This piece closes the underside of a drone's motor pod and cools the motor controller, which feeds a 500 W motor.

- Datum: the controller board's underside, z = 0, on the pod's axis.
- The board has four ears on a radius of 28.5 mm, at 45 degrees to x. M3 screws come down through them and reach z = -7.8. They clamp the board hard against the piece.
- A soft pad of 31 x 23 x 1.5 mm, with its middle at x = 7.5, lies under the board and must be squeezed to 1.2 mm.
- Live solder joints at x = 13, y = -5.8 to 5.8, need a free space of 18 x 6 mm.
- The supply leads' two joints, at x = -21.5, y = 6.5 and at x = -22.5, y = 0, are live too and must stay clear of metal.
- The mount's ring, 60 mm across, ends at z = -0.8 round the board.
- The mount's sleeve for the arm's tube, 29 mm across, runs outward from x = -30.5 and reaches down to z = -10.3.
- Outdoors, up to 40 °C, in the propeller's wash.
- 16,000 a year.

Two heights matter: the four posts that meet the board's ears, and the raised face for the pad, 1.2 mm lower. I die-cast the piece in A380 and part it at the fins' roots. Both heights then lie in the same half of the die, and a shift between the halves can't change the pad's gap.

The body is a dish 59 mm across with a 2 mm floor. The raised face is hollowed from below, which leaves 2 mm of metal under the pad and avoids a thick lump. A pocket in it clears the solder joints at x = 13. The supply leads' joints hang over the dish's open floor, which lies 5.3 mm under the board, and their middles are 3.5 mm from the fins.

Round the rim stand 32 short fins, left out beside the posts. They stop 0.3 mm below the mount's ring, so the screws tighten on the posts alone, and air passes between them. The posts are tapped M3 right through, and the screws engage by 7.8 mm. Paint protects the outside.

CAD program (build123d, mm):

```python
"""Heat sink. Here the board's underside lies at z = -4.2, not at 0 as in the brief; x and y are the same."""

import math
from functools import cache
from build123d import *

PITCH = {2.5: 0.45, 3: 0.5, 4: 0.7, 5: 0.8}
RING_LOW = -5
EAR_AT, EAR_D = 28.5, 7.4
ESC_Z = -4.2
PAD, PAD_X, PAD_T, PAD_WINDOW = (31, 23), 7.5, 1.5, (18, 6)  # soft gap filler under the transistors
PAD_Z = ESC_Z - 0.8 * PAD_T  # squeezed by a fifth
SINK_R, SINK_LOW, SINK_FLOOR, SINK_FINS = 29.5, -14, -9.5, 44
PHASE_X = 13
sin = lambda a: math.sin(math.radians(a))
cos = lambda a: math.cos(math.radians(a))
tan = lambda a: math.tan(math.radians(a))
CUT = Mode.SUBTRACT
FRONT = Plane.XZ  # x and z; its normal is -y


def turn(point, angle):
    x, y, *rest = point
    return (x * cos(angle) - y * sin(angle), x * sin(angle) + y * cos(angle), *rest)


def ring_of(radius, count, start=0):
    return [turn((radius, 0), start + 360 * k / count) for k in range(count)]


def outline(*corners):
    """A face from corners (x, y) or (x, y, radius)."""
    if sum(a[0] * b[1] - a[1] * b[0] for a, b in zip(corners, corners[1:] + corners[:1])) < 0:
        corners = corners[::-1]
    with BuildSketch() as face:
        Polygon(*[c[:2] for c in corners], align=None)
        for x, y, radius in (c for c in corners if len(c) == 3):
            fillet(face.vertices().sort_by_distance((x, y, 0))[0], radius)
    return face.sketch


def oblong(x0, x1, y0, y1, radius=0):
    return outline(*[(x, y, radius) if radius else (x, y) for x, y in ((x0, y0), (x1, y0), (x1, y1), (x0, y1))])


def prism(sketch, start, end, draft=0, plane=Plane.XY, mode=Mode.ADD):
    """Extrudes a sketch from start to end along the plane's normal; it narrows by the draft."""
    body = extrude(sketch, amount=abs(end - start), dir=(0, 0, 1), mode=Mode.PRIVATE)
    if draft:
        body = body.solid().draft(body.faces() - body.faces().filter_by(Axis.Z), Plane.XY, draft)
    return add((body if end > start else body.mirror(Plane.XY)).moved(plane.offset(start).location), mode=mode)


def post(d, start, end, draft=0, at=((0, 0),), plane=Plane.XY, mode=Mode.ADD):
    """Round bosses or cored holes, d across at start."""
    length, way = abs(end - start), plane.z_dir * math.copysign(1, end - start)
    feet = [Plane(plane.from_local_coords((x, y, start)), plane.x_dir, way) for x, y in at]
    add([Solid.make_cone(d / 2, d / 2 - length * tan(draft), length, f) if draft else Solid.make_cylinder(d / 2, length, f) for f in feet], mode=mode)


def hole(at, along, d, depth, **more):
    return {"at": list(at), "along": list(along), "d": d, "depth": depth, **more}


def tapped(at, along, size, length, past=2.5):
    return hole(at, along, round(size - PITCH[size], 2), length + past, tap=size, tap_depth=length)


def drill(holes):
    """Drilled holes with their points and countersinks; a thread stands at its major diameter."""
    for h in holes:
        r, depth = h.get("ream", h["d"]) / 2, h["depth"]
        wide = h.get("tap", 2 * r) / 2
        mouth = [(h["countersink"] / 2 + 0.5, -0.5), (wide, h["countersink"] / 2 - wide)] if "countersink" in h else [(wide, -0.5)]
        thread = [(wide, h["tap_depth"]), (r, h["tap_depth"])] if "tap" in h else []
        bit = revolve(FRONT * outline((0, -0.5), *mouth, *thread, (r, depth), (0, depth + r * tan(31))), Axis.Z, mode=Mode.PRIVATE)
        add(bit.moved(Plane(h["at"], z_dir=h["along"]).location), mode=CUT)


def slots(places, length, width):
    """Slots at (x, y, angle)."""
    with BuildSketch() as sketch:
        with Locations(*[Location((x, y, 0), angle) for x, y, angle in places]):
            SlotOverall(length, width)
    return sketch.sketch


EARS = ring_of(EAR_AT, 4, 45)


def pad_outline(grow=0):
    l, w = PAD[0] / 2 + grow, PAD[1] / 2 + grow
    return oblong(PAD_X - l, PAD_X + l, -w, w, 3 + grow)


def pad_window():
    """Room for the phase leads' solder joints."""
    return slots([(PHASE_X, 0, 90)], *PAD_WINDOW)


def sink_holes():
    return [tapped((x, y, ESC_Z), (0, 0, -1), 3, 12.3) for x, y in EARS]


@cache
def make_heat_sink(drilled=True):
    with BuildPart() as sink:
        post(2 * SINK_R, SINK_FLOOR, SINK_LOW, 2)
        prism(pad_outline(0.5), SINK_FLOOR, PAD_Z, 3)
        post(2 * SINK_R - 5, SINK_LOW, SINK_FLOOR - 2, 4, mode=CUT)
        prism(pad_window(), PAD_Z, SINK_FLOOR, 3, mode=CUT)
        for x0, x1 in ((PAD_X - PAD[0] / 2 + 1.5, PHASE_X - 5), (PHASE_X + 5, PAD_X + PAD[0] / 2 - 1.5)):
            prism(oblong(x0, x1, 2 - PAD[1] / 2, PAD[1] / 2 - 2, 1.5), SINK_FLOOR - 2, PAD_Z - 2, 4, mode=CUT)
        fin = prism(oblong(SINK_R - 3.5, SINK_R - 0.2, -0.95, 0.95), SINK_FLOOR, RING_LOW - 0.3, 2, mode=Mode.PRIVATE)
        angles = [45 + 360 * k / SINK_FINS for k in range(SINK_FINS) if 1 < k % (SINK_FINS // 4) < SINK_FINS // 4 - 1]
        add([fin.rotate(Axis.Z, a) for a in angles])
        for z in (ESC_Z, SINK_LOW - 1):
            post(EAR_D - 0.6, SINK_FLOOR, z, 2, EARS)
        drill(sink_holes() if drilled else [])
    return sink.part


result = make_heat_sink()
```
